Full magazines of up to 100 kg roll out of a machine on two roller tracks. This piece carries the right-hand track inside a sheet-metal housing.

Datum: x inward from the housing side's inner face, y from the tower's rear face, z from the floor.

- Track: its steel foot rests at z = 305, covers x 31 to 62 and y 18 to 442, and takes M5 screws at x = 48, y = 70 and 390.
- Housing side: horizontal slots 22 x 5.5 at z = 289, y = 35, 166, 324 and 436, so that the track can be set along y.
- At the first two slots, 18 mm posts stand inward from this piece at z = 289, held by the same screws.
- Free room: y 5 to 460, x to 72, but for the next two neighbours.
- Cross plate: 2 mm thick, at y = 197 to 199. From x = 7 to 72 it props the piece from below at z = 302; at x 0 to 7 it ends at z = 272, and past x = 72 it rises to z = 326.
- Light curtain: its bar stands from z = 305 up, at x 0 to 26 and y 184 to 212.
- Load: half the magazine, 490 N, along the track.
- Dry factory hall; 100 a year.

The track needs a shelf and the housing offers a vertical wall, so the piece is an angle. S235 sheet of 3 mm, laser-cut with all its holes and bent once, makes it without tooling. Powder coat protects it.

The shelf is 70 mm wide, 8 mm past the track's foot, and 440 mm long to carry the track over its whole length. From the track's screws to the start of the bend is 42 mm. With the load spread along the track, 490 × 42 / (440 × 3² / 6) = 31 MPa. While a magazine rolls on, the first roller, 40 mm from the shelf's end, may take all of it. Spread at 45° that load reaches 40 + 42 = 82 mm of the bend, and 490 × 42 / (82 × 3² / 6) = 167 MPa, still below the 235 MPa at which S235 yields.

The vertical leg hangs 32 mm down from the shelf's top, which puts the screw line at its middle. The posts reach up to z = 298. The shelf's underside is at 302 and the bend's inside radius of 3 mm starts at 299, so they seat on the flat with 1 mm to spare. The leg has round holes, since the slots in the housing already give the adjustment.

The part in FreeCAD (millimetres):

```python
"""Track ledge right.

Drawn in its place in the machine: x from the left wall's outer face, y from the door's face, z from the floor.
The housing side's inner face is at x = 533, with inward toward -x, and the tower's rear face at y = 802.
"""

import math

import FreeCAD as App
import Part
from FreeCAD import Vector

X, Y, Z = Vector(1, 0, 0), Vector(0, 1, 0), Vector(0, 0, 1)


def grid(us, vs):
    return [(u, v) for u in us for v in vs]


def about(middle, *offsets):
    return sorted(middle + side * offset for offset in offsets for side in (-1, 1))


CLEAR = {2.5: 2.9, 3: 3.4, 4: 4.5, 5: 5.5, 6: 6.6, 8: 9, 10: 11}
SHEET = 2
WIDTH = 535
MID = WIDTH / 2
STEP_Z = 289
TRACK_SCREW_Y = (837, 968, 1126, 1238)
TRACK_Y = (812, 1252)
TRACK_T = 3
TRACK_WIDTH = 70
EXCHANGE_Z = 330
ROLLER_HEIGHT = 25
LEDGE_TOP, LEDGE_LOW = EXCHANGE_Z - ROLLER_HEIGHT, STEP_Z - 16
ROLLER_SCREW_Y = about(sum(TRACK_Y) / 2, 160)
CHAIN_X = 50


def on_x(x, spots):
    return [Vector(x, y, z) for y, z in spots]


def on_z(z, spots):
    return [Vector(x, y, z) for x, y in spots]


def drill(shape, points, way, d, depth):
    return shape.cut([Part.makeCylinder(d / 2, depth, point, way) for point in points])


def folded(end_x, corner_x, top, low, t, r):
    """The section of a bent sheet, at the track's front end: r is the bend's inner radius."""
    y = TRACK_Y[0]
    bend_x, bend_z = corner_x + t + r, top - t - r

    def bend_middle(radius):
        reach = radius * math.sqrt(0.5)
        return Vector(bend_x - reach, y, bend_z + reach)

    outer_top, outer_side = Vector(bend_x, y, top), Vector(corner_x, y, bend_z)
    inner_top, inner_side = Vector(bend_x, y, top - t), Vector(corner_x + t, y, bend_z)
    outer_end, inner_end = Vector(end_x, y, top), Vector(end_x, y, top - t)
    outer_low, inner_low = Vector(corner_x, y, low), Vector(corner_x + t, y, low)
    edges = [
        Part.LineSegment(outer_end, outer_top).toShape(),
        Part.Arc(outer_top, bend_middle(r + t), outer_side).toShape(),
        Part.LineSegment(outer_side, outer_low).toShape(),
        Part.LineSegment(outer_low, inner_low).toShape(),
        Part.LineSegment(inner_low, inner_side).toShape(),
        Part.Arc(inner_side, bend_middle(r), inner_top).toShape(),
        Part.LineSegment(inner_top, inner_end).toShape(),
        Part.LineSegment(inner_end, outer_end).toShape(),
    ]
    return Part.Face(Part.Wire(edges))


def make_track_ledge_left():
    section = folded(SHEET + TRACK_WIDTH, SHEET, LEDGE_TOP, LEDGE_LOW, TRACK_T, TRACK_T)
    part = section.extrude(Y * (TRACK_Y[1] - TRACK_Y[0]))
    part = drill(part, on_x(SHEET, grid(TRACK_SCREW_Y, [STEP_Z])), X, CLEAR[5], TRACK_T)
    part = drill(part, on_z(LEDGE_TOP, grid([CHAIN_X], ROLLER_SCREW_Y)), Z * -1, CLEAR[5], TRACK_T)
    return part


piece = make_track_ledge_left()

result = piece.mirror(Vector(MID, 0, 0), X)
Part.show(result)
```
